This lever latches a fibre module into its cage. Datum, in mm: x rearward from the cage stop, z up from the underside.

It pivots in slots 1.15 wide, round-bottomed at x -0.8, z 0.55, open below, and spanning 1.4 to 2.95 each side of centre. A 0.8 crank pin, straight for 2.8, moves it from x -4.83, z 0.57 (latched) to x -5.47, z -0.53.

The cage tab takes a triangular post, 2.6 wide at x 2.6 and ending before x 4.85, 0.40 to 0.75 high. It pushes the front face rearward with 90 N. Released, the post must be above z 0.

A leaf spring, rising rearward at 25°, passes x -1.13, z -0.11. A fixed edge at x -0.2, z -0.4 can support the lever. The pocket is at least 2.7 wide, from x -6.3 to 4.95, with its roof at z 1.75 and floor at z -1.6 under the crank. 300,000 yearly.

With 90 N on a post this small, I choose ZA-8 zinc, die cast and nickel plated. The tool opens along the trunnions, so most of the shape is one profile 2.6 wide.

A 0.86 fork follows the crank and turns the lever 13.3°, which lifts the post from 0.6 below the underside to 0.28 inside. The fork's lower tip is tapered by 0.1; a square corner would just touch the floor.

The post's face is undercut 15°, so the pull passes 0.09 from the pivot at half height. That also pushes the lever outward with 24 N. A foot curved about the pivot rides on the fixed edge and keeps the 1.1 trunnions seated.

Trunnion shear is 45 / 0.95 = 47 MPa. Bending could reach 275 MPa, near yield, so a pull test must confirm it. A round heel meets the spring.

The part in CadQuery (millimetres):

```python
"""Latch lever. Rocker with cast trunnions: a fork round the crank at one end, the latch post (SFF-8432) at the other."""

from math import cos, dist, radians, tan
import cadquery as cq

POST_X, POST_TIP, POST_W = 2.6, 4.65, 2.6
POST_H, POST_LIP = 0.6, 0.5  # at its crest and at its catching edge, within 0.65 +0.1/-0.25
NOSE_BELOW = 1.8  # within 1.4 +/- 0.5
SHEET = 0.2  # thickness of the sheet that makes the pocket's floor, the leaf spring and the fixed edge
KEEPER_GAP = 0.025
TONGUE_ROOT = -4.3
TONGUE_ANGLE = 25
POST_HOLE_Z = -0.4
POCKET_Z = 1.75
BAIL_Z = -0.3
CRANK_THROW = 0.9
CRANK_LEAD = 15
CRANK_Z = BAIL_Z + CRANK_THROW * cos(radians(CRANK_LEAD))
PIVOT_X, PIVOT_Z, TRUNNION_D, TRUNNION_SPAN = -0.8, 0.55, 1.1, 5.6
LEVER_SWING = 14
LEVER_FACE, CROWN_END, LAND_X, LAND_W, RAMP_X = 0.1, 1.2, 1.7, 2.1, 2.9
POST_HOOK = 15  # the undercut aims the cage's pull at the pivot
FORK_X, FORK_END, FORK_SLOT, JAW, JAW_TAPER = -5.9, -4.1, 0.86, 0.6, 0.1
HEEL_AT, HEEL_R = 3.55, 0.3  # where the heel lies along the leaf spring
FOOT_L = 0.6  # the foot is curved about the pivot, so the fixed edge keeps the trunnions in their slots all through the swing
FOOT_R = dist((PIVOT_X, PIVOT_Z), (-SHEET, POST_HOLE_Z)) - KEEPER_GAP
PLAY = 0.05
MID, PLATE_Z = SHEET / 2, SHEET / 2 - NOSE_BELOW
tongue = cq.Location((TONGUE_ROOT, PLATE_Z, 0), (0, 0, 1), TONGUE_ANGLE)
HEEL_X, HEEL_Z = (tongue * cq.Location((HEEL_AT, MID + HEEL_R, 0))).toTuple()[0][:2]

top, bottom = CRANK_Z + FORK_SLOT / 2 + JAW, CRANK_Z - FORK_SLOT / 2 - JAW
swung = cq.Location((PIVOT_X, PIVOT_Z, 0), (0, 0, 1), -LEVER_SWING)  # from the end of its swing back to rest
back = [
    (swung * cq.Location((x - PIVOT_X, z - PIVOT_Z, 0))).toTuple()[0][:2]
    for x, z in [(POST_TIP, POCKET_Z), (PIVOT_X, POCKET_Z - PLAY)]
]

foot = (
    cq.Workplane("XZ")
    .moveTo(PIVOT_X, PIVOT_Z)
    .circle(FOOT_R)
    .extrude(POST_W / 2, both=True)
    .intersect(
        cq.Workplane("XZ")
        .moveTo(-FOOT_L / 2, PIVOT_Z - FOOT_R / 2)
        .rect(FOOT_L, FOOT_R)
        .extrude(POST_W, both=True)
    )
)
heel = cq.Workplane("XZ").moveTo(HEEL_X, HEEL_Z).circle(HEEL_R).extrude(POST_W / 2, both=True)
fork_slot = (
    cq.Workplane("XZ")
    .moveTo(FORK_X, CRANK_Z)
    .slot2D(2 * (FORK_END - FORK_X), FORK_SLOT)
    .extrude(POST_W, both=True)
)

half = [(FORK_X, POST_W / 2), (POST_X, POST_W / 2), (POST_TIP, 0.15)]
plan = (
    cq.Workplane("XY")
    .polyline([(x, -y) for x, y in half] + half[::-1])
    .close()
    .extrude(2, both=True)
)

trunnions = (
    cq.Workplane("XZ")
    .moveTo(PIVOT_X, PIVOT_Z)
    .circle(TRUNNION_D / 2)
    .extrude(TRUNNION_SPAN / 2, both=True)
)

# land ahead of the post
land = (
    cq.Workplane("XY", origin=(LAND_X, 0, 0))
    .box(RAMP_X - LAND_X, LAND_W, LEVER_FACE, centered=(False, True, False))
    .edges("|Z")
    .fillet(0.15)
)

# crown on the stem
crown = (
    cq.Workplane("YZ")
    .moveTo(-LAND_W / 2, LEVER_FACE)
    .threePointArc((0, 0), (LAND_W / 2, LEVER_FACE))
    .close()
    .extrude(CROWN_END)
)

result = (
    cq.Workplane("XZ")
    .polyline([
        (FORK_X, bottom + JAW_TAPER), (FORK_X + JAW, bottom), (FORK_END, bottom),
        (HEEL_X, HEEL_Z - HEEL_R), (HEEL_X, LEVER_FACE),
        (POST_X, LEVER_FACE), (POST_X, 0), (POST_X - POST_LIP * tan(radians(POST_HOOK)), -POST_LIP), (RAMP_X, -POST_H),
        (POST_TIP, -0.15), *back, (FORK_END, top), (FORK_X + JAW, top), (FORK_X, top - JAW_TAPER),
    ])
    .close()
    .extrude(POST_W / 2, both=True)
    .union(foot)
    .union(heel)
    .cut(fork_slot)
    .intersect(plan)
    .union(trunnions)
    .union(land)
    .union(crown)
)
```
